A tall candle lantern needs something to stand on that lifts its flat, 139 mm square floor 8 to 15 mm off the table, so that the front door swings clear. The foot is fixed to the floor's underside, must stay within its outline, and carries 24 N with the candle in; without it, the centre of gravity lies about 225 mm above the table and 4 mm forward of the middle, and the lantern must not tip on a slope of 10 degrees. Tables may be wet or easily scratched, and 400 feet are needed a year.

Tipping sets the width. On 10 degrees the foot must bear at least 225 x tan 10 + 4 = 44 mm out from the middle. I make it 126 mm across, which bears about 62 mm out and holds to 14 degrees, yet stays 6.5 mm inside the floor's edge and out of sight.

It is one piece of 0.5 mm DC01 sheet, laser-cut, hemmed and folded on a brake: a flat square frame with four runners, 11 mm high. The frame gives a 5 mm flat all round for soldering to the floor. The 114 mm window in it takes out about 50 g of steel that would carry nothing.

The runners are 104 mm long, so they stop 11 mm short of each corner. The corners then need no seam, and water can run out from under the lantern. Each lower edge is hemmed inward by 3 mm, so along the runners the table meets a round fold and not a cut edge. Left square, the eight cut ends of these folds would stand on the table and could scratch it, so the outside edge of each runner's end is filed round by 0.3 mm while the blank is still flat. A radius of 0.5 mm would take the sheet's whole thickness, and filing any further would leave an edge sharper than a square one. Bare DC01 would rust on a wet table, so the foot is darkened and lacquered with the lantern's frame after soldering.

The part in CadQuery (millimetres):

```python
"""Foot, drawn upside down: the face soldered to the floor is at z = 0, and the runners point up."""

import math

import cadquery as cq

T, BEND = 0.5, 0.5  # sheet and its inside bend radius
TURN = T + BEND  # outside bend radius
HEM, HEM_R = 3, 0.25  # length and inside radius of the runners' hems
FOLD = T + HEM_R  # outside radius of a hem
FOOT_L, FOOT_H = 104, 11  # length and height of the foot's four runners
FOOT, FOOT_FLANGE, FOOT_WINDOW_R = 126, 6, 3  # across the runners
END_R = 0.3  # filed along the outside of the runners' ends, so that the folds don't scratch the table
QUARTERS = (0, 90, 180, 270)

side, window, high = FOOT - 2 * TURN, FOOT - 2 * FOOT_FLANGE, FOOT_H - FOLD

opening = cq.Workplane("XY").rect(window, window).extrude(T).edges("|Z").fillet(FOOT_WINDOW_R)
foot = cq.Workplane("XY").rect(side, side).extrude(T).cut(opening)

# section of a runner: bend, upright and hem
bend_y, outer = side / 2, FOOT / 2
hem_y = outer - FOLD  # centre of the hem's fold
c45 = math.sqrt(0.5)
runner = (
    cq.Workplane("YZ")
    .moveTo(bend_y, 0)
    .threePointArc((bend_y + TURN * c45, TURN - TURN * c45), (outer, TURN))
    .lineTo(outer, high)
    .threePointArc((hem_y, FOOT_H), (hem_y - FOLD, high))
    .lineTo(hem_y - FOLD, high - HEM)
    .lineTo(hem_y - HEM_R, high - HEM)
    .lineTo(hem_y - HEM_R, high)
    .threePointArc((hem_y, high + HEM_R), (hem_y + HEM_R, high))
    .lineTo(outer - T, TURN)
    .threePointArc((bend_y + BEND * c45, TURN - BEND * c45), (bend_y, T))
    .close()
    .extrude(FOOT_L / 2, both=True)
    .faces("|X")
    .edges(">Z")  # the fold's ends; the fillet runs on along the whole outside of each end
    .fillet(END_R)
)
for turn in QUARTERS:
    foot = foot.union(runner.rotate((0, 0, 0), (0, 0, 1), turn))

result = foot
```
